- Purpose: fix the end of a cable tube to the back of a freezer's chamber wall, so that the temperature probe can be changed after the wall is foamed.
- Datum: centre of the 8 mm probe hole in the wall, a 1 mm stainless sheet.
- The tube is stainless, 12 mm outside with a 1 mm wall. It stands square to the sheet, on the hole's centre, with its end against the sheet.
- Two M3 screws come through from the chamber, 22 mm left and right of the centre. They reach 5 mm past the sheet.
- Polyurethane foam is poured round it. None may get into the tube, and the tube must not shift.
- Works at -86 °C, out of reach once foamed in.
- 1,500 a year.

The tube's 1 mm wall offers nothing to screw into, so it gets a flat foot. That is a 56 × 22 mm plate of 304, laser-cut, with the tube TIG-welded into it. The same steel as the tube makes a plain weld and stays tough at -86 °C.

The central hole is 12.1 mm, 0.05 mm clear all round, which centres the tube for welding. It doesn't hold the tube square: across 4 mm of plate, 0.1 mm of play lets it lean about 1.4°, so the welding jig must square it to the plate. Nearly 5 mm of plate remains above and below it.

Thickness follows from the screws. At 4 mm, an M3 thread has eight turns, and the 5 mm of screw behind the sheet fills them all. The two tapped holes sit 22 mm either side of the tube, 6 mm from the plate's ends.

Tightened from the chamber, the screws pull the flat face on to the sheet. That closes the way into the tube while the foam rises, and two screws keep the tube from turning.

CAD program (build123d, mm):

```python
"""Guide flange."""

from build123d import *

UP = (0, 0, 1)
BOTH, CUT = (-1, 1), Mode.SUBTRACT
PROBE_PITCH = 22
GUIDE = (12, 1, 36)
GUIDE_FLANGE = (56, 22, 4)


def facing(point, way):
    return Plane(point, z_dir=way).location


def rods(d, points, way, length, mode=Mode.ADD):
    with Locations(*[facing(p, way) for p in points]):
        Cylinder(d / 2, length, align=(Align.CENTER, Align.CENTER, Align.MIN), mode=mode)


def holes(d, points, way, depth=6):
    rods(d, points, way, depth, CUT)


width, height, t = GUIDE_FLANGE
with BuildPart() as flange:
    with BuildSketch():
        RectangleRounded(width, height, 3)
        Circle(GUIDE[0] / 2 + 0.05, mode=CUT)
    extrude(amount=t)
    holes(3, [(s * PROBE_PITCH, 0, 0) for s in BOTH], UP, t)

result = flange.part
```
